Behind this door lie a drone's four battery packs, which warm up in flight and are changed by hand without tools. Heights count from the underside of the bay's floor, widths from its middle. The bay is 590 mm wide over its walls, and its opening ends at 113 mm, under a 1.2 mm sheet header on whose face the door closes. Two butt hinges have their pins at -2 mm; their leaves take M3 screws at 6.8 mm height and widths of ±183 and ±217 mm. The door has to clear the pins by 4 mm and let down right out of the way. Two quarter-turn latches need a round 16 mm hole with flats 14 mm apart, grip 2.4 mm of sheet in all, and hook 24 mm above their own axis. A lamp's rim begins at 137 mm. The packs have their own catches, so the door carries only itself. 50 a year, outdoors.

Only its own weight and the wind act on the door, so it is one flat sheet. The latches grip 2.4 mm and the header takes half, which sets 1.21 mm. The panel is 590 mm wide and runs from 2 mm, clear of the hinge pins, to 128 mm. That gives it 15 mm of lap on the header and stays under the lamp.

For cooling I cut four staggered rows of 16 mm holes, 32 mm apart: 68 vents, about 137 cm² in all. A fifth row would run into the hinge screws.

The latches need a 16 mm hole as well, so they take two places in the top row, at ±224 mm and 101.5 mm up. Flats 14.2 mm apart keep them from turning, and their hooks reach 12.5 mm behind the header.

5052 resists the weather, and laser cutting makes outline, vents and latch holes in one pass. Anodising follows.

The part in build123d (millimetres):

```python
"""Tail door. The origin is midway across its inner face, 55.5 mm above the underside of the bay's floor; +Y is up and +Z points out of the bay."""

from build123d import *

CLEAR = {3: 3.4, 4: 4.5, 5: 5.5, 6: 6.6, 8: 9}  # clearance holes, ISO 273
BAY_X = 295
SHEET_T = 1.21
LIP_Z = -17
DOOR_TOP = 128
VENT_D, VENT_STEP, VENT_ROW, VENT_ROWS = 16, 32, 23, 5
HINGE_X = 200
HINGE_Z = -2
HINGE_GAP = 4
HINGE_HOLE = (8.8, 17)
LATCH_X = 7 * VENT_STEP
LATCH_FLATS = 14
UP = (Align.CENTER, Align.CENTER, Align.MIN)


def holes(points, d):
    with Locations(*points):
        Circle(d / 2, mode=Mode.SUBTRACT)


LIP_HOLES, TAIL_DOOR_HOLES = ([(x + s * HINGE_HOLE[1], HINGE_Z + way * HINGE_HOLE[0]) for x in (HINGE_X, -HINGE_X) for s in (1, -1)] for way in (-1, 1))
DOOR_Z = (LIP_Z + DOOR_TOP) / 2


def door(bottom, fixings, d):
    """A vented panel from that height up, with holes of that size for its screws."""
    count = int(2 * BAY_X / VENT_STEP) - 1
    with BuildPart() as panel:
        with BuildSketch():
            with Locations((0, (DOOR_TOP + bottom) / 2 - DOOR_Z)):
                RectangleRounded(2 * BAY_X, DOOR_TOP - bottom, 3)
            holes([(x, z - DOOR_Z) for x, z in fixings], d)
            for row in range(VENT_ROWS):
                y = (row - (VENT_ROWS - 1) / 2) * VENT_ROW
                if DOOR_Z + y - VENT_D > bottom:
                    with Locations((0, y)):
                        with GridLocations(VENT_STEP, 0, count + row % 2, 1):
                            Circle(VENT_D / 2, mode=Mode.SUBTRACT)
        extrude(amount=SHEET_T)
    return panel.part


LATCHES = [(s * LATCH_X, DOOR_Z + (VENT_ROWS - 1) / 2 * VENT_ROW) for s in (1, -1)]

panel = door(HINGE_Z + HINGE_GAP, TAIL_DOOR_HOLES, CLEAR[3])
with BuildPart() as part:
    add(panel)
    with Locations(*[(x, z - DOOR_Z) for x, z in LATCHES]):
        with GridLocations(LATCH_FLATS + 2.2, 0, 2, 1):
            Box(2, VENT_D, SHEET_T, align=UP)  # flats keep each latch from turning

result = part.part
```
